The shaft joins rotor, bearings and propeller in a quadcopter's motor. Heights are from the motor's foot, Z up, in mm.

- Bearings, bore 3: Z 0.2 to 4.2 and 8.2 to 12.2. Only their inner rings, 4.4 across, may be touched.
- Below the foot there is an eye 8.5 wide and 4 deep. The shaft must be kept from pulling up out of the lower bearing; a 0.2 shim lies under that bearing.
- Rotor bell, aluminium: bore 5.5 H7 from Z 13.6 to 16.7, with a flat underside at 13.6.
- Propeller: hub from Z 16.7 to 23.7, bore 5.05. An M5 flanged lock nut, 7 high, sits on it and can drag with 1.6 N m as it goes on.

Thrust is 11 N upward, torque 0.12 N m, speed up to 25,500 rpm. Number needed: 8,000 a year.

The part is thin at one end, thick in the middle and threaded at the other, which suits cold heading at 8,000 a year. The steel is 42CrMo4, hardened and tempered. The M5 thread is rolled, and journal and bell seat are ground in line so that the rotor runs true.

The journal is 2.99 mm, to slide into the bearings. A groove 2.3 mm across takes an E-clip under the shim. Thrust stresses it by only 11 / 4.15 = 2.7 MPa. A 4.4 mm step at Z 12.2 meets the upper bearing's inner ring alone.

Above it a 7 mm collar bears on the bell's underside, so the propeller nut clamps hub and bell against the collar and never loads the bearings. The bell seat is 5.535 mm js6, 0.019 to 0.039 mm tight. I estimate that the loosest pair holds 1.7 N m, just over the nut's drag.

The thread runs from Z 22, below the hub's top, to 31.2, past the nut.

The model, in build123d:

```python
"""Motor shaft."""

from build123d import *

TUBE_H = 12.2
BEARING_RACE_D = 4.4
BELL_TOP = 16.7
BELL_CEILING = 13.6
BELL_BORE = 5.5
SHAFT_PRESS = 0.035
LEAD_IN = 0.3
JOURNAL_D, SHAFT_END, COLLAR_D, COLLAR_Z = 2.99, -1.5, 7, 12.7
GROOVE_D = 2.3
GROOVE_W = 0.7
GROOVE_Z = -0.65
PROP_SHAFT_D = 5
SHAFT_TOP = BELL_TOP + 14.5


def half_section(points):
    """(radius, height) points as a face to revolve about Z."""
    with BuildSketch(Plane.XZ, mode=Mode.PRIVATE) as sketch:
        Polygon(*points, align=None)
    return sketch.sketch


SEAT_R = (BELL_BORE + SHAFT_PRESS) / 2
SHAFT_LOWER = [(JOURNAL_D / 2 - LEAD_IN, SHAFT_END), (JOURNAL_D / 2, SHAFT_END + LEAD_IN), (JOURNAL_D / 2, TUBE_H),
               (BEARING_RACE_D / 2, TUBE_H), (BEARING_RACE_D / 2, COLLAR_Z), (COLLAR_D / 2, COLLAR_Z)]
SHAFT_UPPER = [(PROP_SHAFT_D / 2 - 0.5, SHAFT_TOP), (PROP_SHAFT_D / 2, SHAFT_TOP - 0.5), (PROP_SHAFT_D / 2, BELL_TOP - 0.1),
               (SEAT_R, BELL_TOP - 0.5), (SEAT_R, BELL_CEILING), (COLLAR_D / 2, BELL_CEILING)]

with BuildPart() as shaft:
    revolve(half_section([(0, SHAFT_END), *SHAFT_LOWER, *SHAFT_UPPER[::-1], (0, SHAFT_TOP)]))
    with BuildSketch(Plane.XY.offset(GROOVE_Z)):
        Circle(JOURNAL_D)
        Circle(GROOVE_D / 2, mode=Mode.SUBTRACT)
    extrude(amount=GROOVE_W, mode=Mode.SUBTRACT)

result = shaft.part
```
